Please draw the cover for the upper rear of a robot column. It keeps slurry mist and hands away from cables inside, and comes off for service.

Datum: the lowest pair of screw threads, on the column's centreline. It lies 2350 above the floor. The rear face is flat and 490 wide. It has two windows, 240 wide, from 50 to 710 and from 830 to 1490. Above them a hood begins at 1630, flush with the column, and its roof ends at 2245. M6 threads lie at ±222, at heights 0, 770, 1540 and 2170; the top pair is in the hood's 6 mm wall. Another cover ends 80 below the datum. The cover carries only itself. Quantity: two a year.

A flat opening in a flat face needs only a flat sheet, so there is nothing to bend. I laser-cut it from 3 mm S235, 490 x 2270, with 4 mm corner radii.

It runs from 50 below the lowest threads to 50 above the highest. One sheet thus covers both windows and the joint between column and hood. It leaves 30 mm to the cover below and ends 25 under the roof's top.

Eight plain 6.6 holes take M6 button screws. They stand up to 770 apart, which 3 mm steel spans without flapping, since the sheet lies against the wall on both long sides. It weighs 0.49 x 2.27 x 0.003 x 7850 = 26 kg, and its top screws are 2350 + 2170 = 4520 above the floor. So two people take it off from a work platform, and they hold it before the last screws come out, since nothing else carries it. The edges are broken by 0.4 for their hands.

The model, in CadQuery:

```python
"""Upper rear cover. The origin is on the column's axis, 1470 below the brief's datum and 270 ahead of it; Z is up, and the rear looks toward -X."""

import cadquery as cq

EDGE_BREAK = 0.4  # on large plates: the outline; small plates are tumbled
CLEARANCE = 6.6  # M6

TOP_Z = 3715
HALF = 245
BACK_X = -270
BAY_Z = 1400
UPPER_COVER_Z = (BAY_Z + 20, TOP_Z - 25)
COVER_SHEET = 3
UPPER_COVER_BOLTS = [(y, z) for y in (-222, 222) for z in (1470, 2240, 3010, 3640)]

cover = (
    cq.Workplane("YZ", origin=(BACK_X, 0, 0))
    .moveTo(0, sum(UPPER_COVER_Z) / 2)
    .rect(2 * HALF, UPPER_COVER_Z[1] - UPPER_COVER_Z[0])
    .extrude(-COVER_SHEET)
    .edges("|X")
    .fillet(4)
    .faces("<X or >X")
    .edges()
    .chamfer(EDGE_BREAK)
)

holes = (
    cq.Workplane("YZ", origin=(BACK_X, 0, 0))
    .pushPoints(UPPER_COVER_BOLTS)
    .circle(CLEARANCE / 2)
    .extrude(-COVER_SHEET)
)

result = cover.cut(holes)
```
